This is the rear half of a coupler for duplex LC fibre cords. It stays behind the panel and takes one cord's connectors. Sizes in mm: x from the joint face, y and z from midway between the fibres.
- Two ports at y ±3.125, mouth at x 11.0–11.1. Pocket 4.60–4.75 square, end wall x 0.6–0.7.
- Ferrule boss 2.87–2.97 across, tip x 4.0–4.1, entry 1.4–1.5.
- Latch ears, 4.5 over both, are pressed to z 3.85 and caught at x 9.9–10.0. Lever way 2.6–2.7 wide, to z 4.8.
- The front half has a 15.2×13 flange with a 1.4 hole, 1.8 deep, at (−4.1, 5.3); a round-ended slot 10.8×2 at z −4.45; and grooves 0.8×0.2, 11.2 long at z ±6.75, 8.2 upright at (0, 1.3).
- Two loose 1.62×6.8 sleeves stand 3.3 out of it at assembly.
- Cord pull 40 N; 500,000 yearly.
- Rigid mouldings here want 1 mm walls, 0.5° draft.

Nothing here has to fill a panel hole, so the body is only as high as its ports: roof at z 5.95, floor at −3.5. Only the 1.7 mm flange rises to the partner's 15.2 mm.

It is moulded in ABS. Four windows through the roof, two to a port, end at x 9.95 and form the locking faces; one upper slide makes them all. Between each pair the roof stays whole over the lever.

The sleeves stand out 3.3 mm while the halves close, so two 1.9 mm pins, 4 mm long, enter the ends of the partner's slot first. A 1.3 mm pin fits the hole. Triangular ridges, 0.6 mm wide and 0.5 mm high, lie opposite the grooves and melt into them under ultrasound.

Each sleeve chamber is moulded as a 1 mm pilot and drilled to 1.8 mm, since its finished wall of 0.55 mm is under the house rule. Its countersunk mouth, 2.4 mm across, gathers a leaning sleeve.

CAD program (FreeCAD, mm):

```python
"""Junior housing."""

import FreeCAD as App
import Part
from FreeCAD import Vector
from math import radians, sqrt, tan

WIDTH = 13.0  # at the fibres' level; the sides' draft brings it to 12.9 at roof and floor
CORNER, RIB_HEIGHT, RIB_BLEND, MOUTH_BLEND = 0.6, 15.2, 0.2, 0.15
WALL, DRAFT = 1.02, 0.5
SLOPE = tan(radians(DRAFT))
PITCH = 6.25
PORTS = (-PITCH / 2, PITCH / 2)
END_WALL, BOSS_D, BOSS_TIP_D, BOSS_TIP, BOSS_CHAMFER = 0.65, 2.96, 2.9, 4.05, 0.2
ENTRY_D, CHAMBER_D, CHAMBER_END, CHAMBER_MOUTH = 1.42, 1.8, 3.5, 2.4  # the lip is wider than the sleeve's float
DRILL_POINT = 118  # the chamber is drilled to size, as its wall is too thin to mould
POCKET, POCKET_CORNER, MOUTH, LEAD_IN = 4.6, 0.2, 5.3, 0.4
GUIDE, WALL_LAND, FLOOR_LAND, FLOOR_LANDS_APART = 4.66, 2.2, 0.7, 2.8  # the pocket has draft, and stays within 4.60 to 4.75 on these undrafted guide lands
LEDGE_SLOT, LEDGE_TOP, EAR_MOUTH, LEVER_SLOT, CATCH = 3.4, 3.1, 4.25, 2.65, 9.95
EAR_WAY = 4.65
SHOULDER, SHOULDER_LAND, OPENING_FLOOR = 3.85, 0.25, 3.6  # the shoulders ramp down to the locking faces
CORING_WIDTH = 10.8
CORING_HEIGHT = 2.0
CORING_Z = -4.45
JUNIOR_LENGTH, JUNIOR_TOP, JUNIOR_BOTTOM, JUNIOR_RIB = 11.1, 5.95, -3.5, 1.7
WINDOW_LENGTH, WINDOW_WIDTH, WINDOW_CORNER = 3.1, 1.05, 0.15
JUNIOR_SLOT_TOP, JUNIOR_SLOT_END = 5.5, 3.0
SLOT_FALL = 0.08
JUNIOR_SLOT = [(JUNIOR_SLOT_END, OPENING_FLOOR), (JUNIOR_LENGTH, OPENING_FLOOR), (JUNIOR_LENGTH, JUNIOR_SLOT_TOP),
               (CATCH, JUNIOR_TOP - WALL), (CATCH - WINDOW_LENGTH, JUNIOR_TOP - WALL - SLOT_FALL)]
SHOULDER_RAMP = [(0, EAR_MOUTH), (0, SHOULDER - CATCH * SLOPE), (CATCH + SHOULDER_LAND, SHOULDER), (JUNIOR_LENGTH, EAR_MOUTH)]
PIN_HOLE, PIN_AT, PIN_LENGTH, PIN_PLAY, PIN_CHAMFER = 1.4, (-4.1, 5.3), 1.6, 0.1, 0.25
LEAD_PIN_LENGTH = 4.0  # two long pins enter the ends of the coring before the sleeves meet their chambers
RIDGE_BASE = 0.6
RIDGE_HEIGHT = 0.5
RIDGES = [(0, 6.75, 11, 0), (0, 1.3, 8, 90), (0, -6.75, 11, 0)]  # y, z, length and turn of the energy directors

ORIGIN = Vector(0, 0, 0)
X_AXIS = Vector(1, 0, 0)


def at_ports(part):
    """A part drawn about the x axis, moved to one port and mirrored to the other."""
    mirrored = part.mirror(ORIGIN, Vector(0, 1, 0))
    return part.translated(Vector(0, PITCH / 2, 0)).fuse(mirrored.translated(Vector(0, -PITCH / 2, 0)))


def prism(points, direction):
    """A closed outline, extruded along a vector."""
    return Part.Face(Part.makePolygon(points + points[:1])).extrude(direction)


def turned(profile):
    """A profile of x and radius, revolved about the x axis."""
    points = [Vector(x, r, 0) for x, r in profile]
    return Part.Face(Part.makePolygon(points + points[:1])).revolve(ORIGIN, X_AXIS, 360)


def edges_at(part, x):
    """The edges that lie in the plane at x."""
    return [edge for edge in part.Edges if all(abs(v.X - x) < 1e-4 for v in edge.Vertexes)]


def across(outline, width=LEVER_SLOT):
    """A side outline, extruded to that width about the x axis."""
    return prism([Vector(x, -width / 2, z) for x, z in outline], Vector(0, width, 0))


def rectangle(x, z, width, height, radius=0):
    """A rectangular wire across the x axis, with rounded corners if it has a radius."""
    a, b = width / 2, height / 2
    if not radius:
        corners = [(-a, -b), (a, -b), (a, b), (-a, b), (-a, -b)]
        return Part.makePolygon([Vector(x, y, z + h) for y, h in corners])
    c, d = a - radius, b - radius
    e, f = c + radius * sqrt(0.5), d + radius * sqrt(0.5)
    outline = [(-c, -b), (c, -b), (e, -f), (a, -d), (a, d), (e, f),
               (c, b), (-c, b), (-e, f), (-a, d), (-a, -d), (-e, -f), (-c, -b)]
    p = [Vector(x, y, z + h) for y, h in outline]
    edges = []
    for i in range(0, 12, 3):
        edges.append(Part.LineSegment(p[i], p[i + 1]).toShape())
        edges.append(Part.Arc(p[i + 1], p[i + 2], p[i + 3]).toShape())
    return Part.Wire(edges)


def drafted(start, length, width, height, z=0, corner=0, draft=DRAFT):
    """A rectangular room along x, which narrows by its draft from the start."""
    inset = abs(length) * tan(radians(draft))
    near = rectangle(start, z, width, height, corner)
    far = rectangle(start + length, z, width - 2 * inset, height - 2 * inset, corner - inset if corner else 0)
    return Part.makeLoft([near, far], True, True)


def port_rooms(mouth, rib):
    """Both LC ports, without their bosses and lever slots."""
    # ways for the ears of the connectors' latches, under the shoulders
    ear_way = drafted(mouth, rib - mouth, EAR_WAY, EAR_MOUTH - LEDGE_TOP, z=(LEDGE_TOP + EAR_MOUTH) / 2)
    ear_way = ear_way.cut(across(SHOULDER_RAMP, EAR_WAY))
    # pockets for the connectors' frames
    pocket = drafted(END_WALL, mouth - END_WALL, POCKET, POCKET, corner=POCKET_CORNER, draft=-DRAFT)
    # guide lands: one on each outer wall, two on each floor
    wall_land = [(GUIDE / 2, -WALL_LAND / 2), (GUIDE / 2 + LEAD_IN, -POCKET / 2),
                 (GUIDE / 2 + LEAD_IN, POCKET / 2), (GUIDE / 2, WALL_LAND / 2)]
    lands = [prism([Vector(END_WALL, y, z) for y, z in wall_land], Vector(mouth - END_WALL, 0, 0))]
    for side in (-1, 1):
        corner = Vector(END_WALL, side * FLOOR_LANDS_APART / 2 - FLOOR_LAND / 2, -GUIDE / 2 - LEAD_IN)
        lands.append(Part.makeBox(mouth - END_WALL, FLOOR_LAND, LEAD_IN, corner))
    # slots between the ledges, which widen by their draft
    slot = drafted(WALL, mouth - WALL, LEDGE_SLOT, OPENING_FLOOR, z=OPENING_FLOOR / 2, draft=-DRAFT)
    # lead-ins
    lead_in = drafted(mouth, -LEAD_IN, MOUTH, MOUTH, corner=POCKET_CORNER + LEAD_IN, draft=45)
    return at_ports(pocket.cut(lands).fuse(ear_way).fuse(slot).fuse(lead_in).removeSplitter())


def sleeve_boss():
    """A boss, with the ferrule's funnel and entry in its tip."""
    boss = turned([(END_WALL, 0), (CHAMBER_END, 0), (CHAMBER_END, ENTRY_D / 2), (BOSS_TIP, ENTRY_D / 2),
                   (BOSS_TIP, BOSS_TIP_D / 2), (END_WALL, BOSS_D / 2)])
    return boss.makeChamfer(BOSS_CHAMFER, edges_at(boss, BOSS_TIP))


def box(length, top, bottom, blend):
    """A box with rounded long edges and a blend round its far end; its sides have draft upward and downward."""
    side = [(WIDTH / 2 - abs(z) * SLOPE, z) for z in (bottom, 0, top)]
    outline = side + [(-y, z) for y, z in reversed(side)]
    body = prism([Vector(0, y, z) for y, z in outline], Vector(length, 0, 0))
    long_edges = [edge for edge in body.Edges
                  if edge.BoundBox.XLength > length / 2 and abs(edge.CenterOfMass.z) > 1]
    body = body.makeFillet(CORNER, long_edges)
    return body.makeFillet(blend, edges_at(body, length))


def shell(body, length, rib):
    """A housing's box with its half of the rib, and both ports."""
    body = body.fuse(box(rib, RIB_HEIGHT / 2, -RIB_HEIGHT / 2, RIB_BLEND)).removeSplitter()
    return body.cut(port_rooms(length, rib)).fuse(at_ports(sleeve_boss())).removeSplitter()


def latch_windows():
    """The four roof windows of the junior housing; their outer ends are the connectors' locking faces."""
    windows = []
    for y in PORTS:
        for side in (-1, 1):
            middle = y + side * (EAR_WAY - WINDOW_WIDTH) / 2
            window = Part.makeBox(WINDOW_LENGTH, WINDOW_WIDTH, JUNIOR_TOP - OPENING_FLOOR,
                                  Vector(CATCH - WINDOW_LENGTH, middle - WINDOW_WIDTH / 2, OPENING_FLOOR))
            upright = [edge for edge in window.Edges if abs(edge.Vertexes[0].Z - edge.Vertexes[1].Z) > 1]
            windows.append(window.makeFillet(WINDOW_CORNER, upright))
    return windows


def junior_moulding():
    long_pins = [(side * (CORING_WIDTH - CORING_HEIGHT) / 2, CORING_Z) for side in (-1, 1)]
    housing = shell(box(JUNIOR_LENGTH, JUNIOR_TOP, JUNIOR_BOTTOM, MOUTH_BLEND), JUNIOR_LENGTH, JUNIOR_RIB)
    housing = housing.cut(at_ports(across(JUNIOR_SLOT))).cut(latch_windows())
    for places, hole, length in (([PIN_AT], PIN_HOLE, PIN_LENGTH), (long_pins, CORING_HEIGHT, LEAD_PIN_LENGTH)):  # locating pins
        radius = (hole - PIN_PLAY) / 2
        for y, z in places:
            pin = Part.makeCone(radius, radius - length * SLOPE, length, Vector(0, y, z), Vector(-1, 0, 0))
            housing = housing.fuse(pin.makeChamfer(PIN_CHAMFER, edges_at(pin, -length)))
    for y, z, length, turn in RIDGES:  # energy directors, which melt into the traps
        outline = [(0, -RIDGE_BASE / 2), (0, RIDGE_BASE / 2), (-RIDGE_HEIGHT, 0)]
        ridge = prism([Vector(px, py, -length / 2) for px, py in outline], Vector(0, 0, length))
        ridge = ridge.rotated(ORIGIN, X_AXIS, turn + 90).translated(Vector(0, y, z))
        housing = housing.fuse(ridge)
    return housing


moulding = junior_moulding()

point_end = CHAMBER_END + (CHAMBER_D - ENTRY_D) / 2 / tan(radians(DRILL_POINT / 2))
chamber = turned([(0, 0), (0, CHAMBER_MOUTH / 2), ((CHAMBER_MOUTH - CHAMBER_D) / 2, CHAMBER_D / 2),
                  (CHAMBER_END, CHAMBER_D / 2), (point_end, ENTRY_D / 2), (point_end, 0)])
housing = moulding.cut(at_ports(chamber)).removeSplitter()

result = housing
Part.show(result)
```
